Two leg joints bolt to a folded 6 mm steel bracket on a simulator's cockpit, and this piece closes the bracket's top. Take the cockpit's vertical axis as datum, with x outward. At the height of the wings' top edges, the two joint seats' inner faces meet at x = 653 on the centre line and sweep back 15° to each side, leaning outward by 35° as they rise. Each seat has six tapped M5 holes for its joint; the tops of the upper two reach that same height, 38 and 64 mm along the seat from the centre line. The wings' inner faces are 96 mm from the centre line at x = 556 and close in by 6° going outward. A leg pushes with 4 kN, 75 mm in front of its seat; a second plate, 50 mm lower, shares that moment. There is 4.5 mm free above the wings. 120 a year.

The leg's moment, 4 kN × 75 mm = 300 N m, arrives as a couple between this plate and the lower one: 300 / 0.05 = 6 kN in the plate's own plane. A flat 4 mm S235 plate, laser cut and welded in, carries that easily and leaves 0.5 mm free above it.

Its front edges follow the two seats. Because the seats lean away, a square-cut edge touches at the bottom and opens by nearly 3 mm at the top, a ready groove for the weld. About 82 mm of edge lies on each seat, but its root touches the seat's two upper M5 holes, and an unbroken weld would run into their threads. So 12 mm stay unwelded over each hole: the other 58 mm, with a 2.8 mm throat, see 37 MPa, which is still low. The bead is ground flush with the plate, as a crown could fill the 0.5 mm above it; the groove is 4 mm deep, so the throat remains.

The sides lie 2 mm on to the wings' top edges, and the remaining 4 mm of edge takes the fillet. The corners are cut off to clear the bracket's bends. The back edge is hollowed by 20 mm.

The part in CadQuery (millimetres):

```python
"""Node roof."""

import math
import cadquery as cq

PLATE = 4
HEAVY = 6
Y, Z = cq.Vector(0, 1, 0), cq.Vector(0, 0, 1)


def sin(a):
    return math.sin(math.radians(a))


def cos(a):
    return math.cos(math.radians(a))


def way(bearing, rise=0):
    return cq.Vector(cos(bearing) * cos(rise), sin(bearing) * cos(rise), sin(rise))


def mirrored(half):
    """A closed outline from its half above the x axis."""
    return half + [(x, -y) for x, y in half[::-1] if y]


def corner(a, b, c):
    """The point where three planes meet."""
    n, d = [p.zDir for p in (a, b, c)], [p.zDir.dot(p.origin) for p in (a, b, c)]
    total = n[1].cross(n[2]) * d[0] + n[2].cross(n[0]) * d[1] + n[0].cross(n[1]) * d[2]
    return total * (1 / n[0].dot(n[1].cross(n[2])))


UPPER_R, UPPER_SPREAD, UPPER_Z = 690, 63, 826  # upper joint, parked
STUB_RISE, NODE_SPLAY = 35, 15  # lean of the swivel axes
SWIVEL_FOOT = -75
NODE_Z = 905
ARM_HALF = 164
ARM_SPLAY = 6
RED_T = 8
RED_Z = NODE_Z - RED_T
ROOF_Z = RED_Z - PLATE - 0.5
ROOF_LAP = 2
BOX_BACK = 556
z = ROOF_Z
back = BOX_BACK
lap = ROOF_LAP
corner_cut = 6

upper = cq.Vector(UPPER_R, UPPER_SPREAD, UPPER_Z)
head = way(NODE_SPLAY, -STUB_RISE)
side = way(-90 - ARM_SPLAY)

seat = cq.Plane(upper + head * (SWIVEL_FOOT - HEAVY), normal=head * -1)
wing = cq.Plane(Y * ARM_HALF + side * (PLATE + HEAVY - lap), normal=side)
plane = cq.Plane(Z * z, xDir=(1, 0, 0), normal=Z)
apex = corner(seat, cq.Plane.named("XZ"), plane)
shoulder = corner(seat, wing, plane)
heel = corner(cq.Plane.named("YZ", origin=(back, 0, 0)), wing, plane)
along, aft = (shoulder - apex).normalized(), (heel - shoulder).normalized()
half = [apex + along * 5, shoulder - along * corner_cut, shoulder + aft * corner_cut, heel, heel - Y * 14]

# Weld on each seat: 12 mm stay open over each upper M5 hole, 38 and 64 mm along from the centre line; the bead is ground flush with the plate
result = (
    cq.Workplane(plane)
    .polyline(mirrored([*[(p.x, p.y) for p in half], (back + 20, heel.y - 40)]))
    .close()
    .extrude(PLATE)
    .edges("|Z")
    .filter(lambda e: abs(e.Center().x - (back + 20)) < 0.1)
    .fillet(30)
)
```
